A lit column beside a vending machine should catch the eye of people who come from the side. This part is its glowing body.

Datum: x = 0 at mid-cabinet, y = 0 at the cabinet's front face, z from the floor.
- Two steel arms reach out from the cabinet's left side (x −440). Their 16 mm tubes end upright at x −523, y 60, the lower at z 291 and the upper at z 1704. Closing caps on these tubes will be made to fit the body's ends.
- Inside goes an LED bar of 1380 × 14 × 6 mm, fed through the upper tube.
- It must stay clear of the cabinet's side and end short of x −600.
- Light should leave on all four sides. Indoors; temperature may change by 20 K.
- 200 a year, without moulds.

Light on four sides from one lamp asks for a translucent tube without joints. Acrylic box section gives that: it is sawn to length, and no corner has to be glued.

The section is 96 × 76 mm with a 3 mm wall. That is no stock size, so it is extruded to order, 200 × 1.413 = 283 m a year, and needs a die of its own, though no mould. It is centred on the tubes across the width, which leaves 35 mm to the cabinet's side and ends at x −571. At 1413 mm it fills the space between the tube ends and takes the 1380 mm lamp with room for its lead. It weighs 988 mm² × 1413 mm × 1.19 g/cm³ = 1.7 kg, little for the two arms.

Acrylic grows more than the steel that holds it. Over 20 K the difference is 1413 × 58 × 10⁻⁶ × 20 = 1.6 mm. Even if the arms didn't give at all, that would stress the wall by only 3200 × 58 × 10⁻⁶ × 20 = 3.7 MPa, so the ends can be fixed without a sliding joint.

CAD program (build123d, mm):

```python
"""Light box. Here x = 0 and y = 0 are its own middle, which stands at x -523, y 80 from the cabinet's datum; z is from the floor."""

import math
from functools import cache
from build123d import *

LIGHT = (96, 76)
LIGHT_Z = (291, 1704)


def level(z):
    return Plane.XY.offset(z)


def corners(w, h, about=(0, 0)):
    return [(about[0] + x * w / 2, about[1] + y * h / 2) for x, y in ((-1, -1), (1, -1), (1, 1), (-1, 1))]


def blended(points, radii, closed):
    """Edges along the points, each corner rounded by its radius or by what its sides leave room for."""
    n, ends = len(points), []
    turn = [0 if not closed and k in (0, n - 1) else math.radians((points[k] - points[k - 1]).get_angle(points[(k + 1) % n] - points[k])) for k in range(n)]
    want = [r * math.tan(t / 2) for r, t in zip(radii, turn)]
    for k, p in enumerate(points):
        back, on = points[k - 1] - p, points[(k + 1) % n] - p
        if want[k] < 1e-6:
            ends.append((p, None, p))
            continue
        run = min(want[k], *(side.length * max(want[k] / (want[k] + other), 0) for side, other in ((back, want[k - 1]), (on, want[(k + 1) % n]))))
        crown = (back.normalized() + on.normalized()).normalized() * (run * math.tan(turn[k] / 4))
        ends.append((p + back.normalized() * run, p + crown, p + on.normalized() * run))
    edges = []
    for k, (start, crown, end) in enumerate(ends):
        if crown is not None:
            edges.append(Edge.make_three_point_arc(start, crown, end))
        if (closed or k < n - 1) and (ends[(k + 1) % n][0] - end).length > 1e-6:
            edges.append(Edge.make_line(end, ends[(k + 1) % n][0]))
    return edges


def outline(points, r=0):
    """A flat shape through (u, v) or (u, v, corner radius)."""
    if sum(a[0] * b[1] - a[1] * b[0] for a, b in zip(points, [*points[1:], points[0]])) < 0:
        points = points[::-1]
    return Face(Wire(blended([Vector(p[0], p[1]) for p in points], [p[2] if len(p) > 2 else r for p in points], True)))


def oblong(w, h, r=0, about=(0, 0)):
    return outline(corners(w, h, about), r)


def pad(plane, shapes, height):
    """Extrudes the shapes from the plane, along its normal."""
    extrude([plane * s for s in (shapes if isinstance(shapes, list) else [shapes])], amount=height, dir=plane.z_dir)


@cache
def make_light_box():
    with BuildPart() as box:
        pad(level(LIGHT_Z[0]), oblong(*LIGHT, 3) - oblong(LIGHT[0] - 6, LIGHT[1] - 6), LIGHT_Z[1] - LIGHT_Z[0])
    return box.part


result = make_light_box()
```
